The cables to the robot's lift carriage run in a drag chain, and its fixed end needs a stand on the base. Datum: the chain's middle, its back face and the base's top; x points right seen from the robot's front, y toward the chain.

- Chain: 41 mm wide, two M4 screws at x ±10.5 mm, 77 mm up. Its next three links stand upright and need backing up to 168 mm.
- Base: M4 threads at x 13 mm, y 17 and 29 mm.
- Cable clamp: M5 at x 12 mm, 49 mm up, on the chain's side.

Below the clamp the cables turn back under the chain. Leave x -16 to 2 mm free up to 35 mm. A cover stands at x 23.5 mm. Chain and cables weigh under 5 N, and the moving run hangs 86 mm in front of the back face. It is a clean room, and people wipe with alcohol. Make 300 a year.

What shapes this bracket is the cable loom, which has to pass under the chain that the bracket holds up. So the upright stands on one leg at the side. Up to 38 mm the sheet is only 18 mm wide, from x 4 to 22 mm, and the loom turns back beside it. Above that it widens to 40 mm and backs the chain up to 168 mm.

It is one piece of 3 mm stainless 304, laser-cut with its holes and bent once. Stainless needs no coating that could chip or suffer from alcohol.

The foot runs 36 mm toward the chain and takes two M4 screws one behind the other, in line with the way the chain pulls. The moving run's 5 N at 86 mm makes 0.43 N m. The leg's section modulus is 18 × 3² / 6 = 27 mm³, so it sees 16 N/mm². The right edge stays 1.5 mm short of the cover.

The model, in OpenSCAD:

```openscad
// Chain bracket. Carries the chain's fixed end, and backs its standing run.

$fn = 96;

eps = 0.01;
UP = [0, 0, 0];
FRONT = [90, 0, 0];
SIDES = [-1, 1];
CLEAR_4 = 4.5;
CLEAR_5 = 5.5;
BASE_T = 20;
CHAIN_X = 83.5;
CHAIN_Z = 110;
CHAIN_LINK = 26;
CHAIN_BACKED = 3;
CHAIN_HOLE = 10.5;
CHAIN_SCREWS = [for (s = SIDES) [s * CHAIN_HOLE, CHAIN_Z - CHAIN_LINK / 2]];
// the bent brackets
ANGLE_T = 3;
ANGLE_FOOT = 24;
ANGLE_BOLT = 17;
ANGLE_CORNER = 3;
// the chain's bracket stands on one leg, and the loom passes beside it
CHAIN_FLAG = -18;
CHAIN_LEG = [4, 22];
CHAIN_ARCH = 38;
CHAIN_FOOT_PITCH = 12;
CHAIN_BOLTS = [for (on = [0, CHAIN_FOOT_PITCH]) [(CHAIN_LEG[0] + CHAIN_LEG[1]) / 2, ANGLE_BOLT + on]];
CHAIN_CLIP = [95.5 - CHAIN_X, 69];

module drill(d, depth, mouths, way) {
    for (mouth = mouths)
        translate(mouth) rotate(way) translate([0, 0, -eps])
            cylinder(d = d, h = depth + 2 * eps);
}

function unit(v) = v / norm(v);

// The arc of radius r that rounds corner p, between its neighbours a and b.
function arc(a, p, b, r) =
    let (
        u = unit(a - p),
        v = unit(b - p),
        half = acos(u * v) / 2,
        centre = p + unit(u + v) * r / sin(half),
        from = p + u * r / tan(half) - centre,
        to = p + v * r / tan(half) - centre,
        start = atan2(from[1], from[0]),
        sweep = (atan2(to[1], to[0]) - start + 540) % 360 - 180,
        n = ceil($fn * abs(sweep) / 360)
    )
    [for (i = [0:n]) centre + r * [cos(start + sweep * i / n), sin(start + sweep * i / n)]];

function xy(p) = [p[0], p[1]];

// A polygon of corners [x, y] or [x, y, radius].
module outline(points) {
    n = len(points);
    polygon([
        for (i = [0:n - 1])
            each len(points[i]) == 3
                ? arc(xy(points[(i + n - 1) % n]), xy(points[i]), xy(points[(i + 1) % n]), points[i][2])
                : [points[i]]
    ]);
}

// Bent sheet: the upright's inner face lies on y = 0, and the foot runs to +y.
// leg: the left side of the foot, cut free up to the height of the arch.
module angle_bracket(left, right, height, foot, leg, arch, t = ANGLE_T) {
    r = ANGLE_CORNER;
    intersection() {
        translate([left - eps, 0, 0]) rotate([90, 0, 90])
            linear_extrude(right - left + 2 * eps)
                outline([[-t, height], [-t, 0, 2 * t], [foot, 0], [foot, t], [0, t, t], [0, height]]);
        translate([0, foot + eps, 0]) rotate([90, 0, 0])
            linear_extrude(foot + t + 2 * eps)
                outline([[leg, 0], [right, 0], [right, height, r], [left, height, r], [left, arch, r], [leg, arch, r]]);
        translate([0, 0, -eps])
            linear_extrude(height + 2 * eps)
                outline([[left, -t - eps], [right, -t - eps], [right, foot, r], [leg, foot, r], [leg, t], [left, t]]);
    }
}

difference() {
    angle_bracket(CHAIN_FLAG, CHAIN_LEG[1], CHAIN_Z + CHAIN_BACKED * CHAIN_LINK - BASE_T,
                  ANGLE_FOOT + CHAIN_FOOT_PITCH, CHAIN_LEG[0], CHAIN_ARCH);
    drill(CLEAR_4, ANGLE_T, [for (p = CHAIN_BOLTS) [p[0], p[1], 0]], UP);
    drill(CLEAR_4, ANGLE_T, [for (p = CHAIN_SCREWS) [p[0], 0, p[1] - BASE_T]], FRONT);
    drill(CLEAR_5, ANGLE_T, [[CHAIN_CLIP[0], 0, CHAIN_CLIP[1] - BASE_T]], FRONT);
}
```
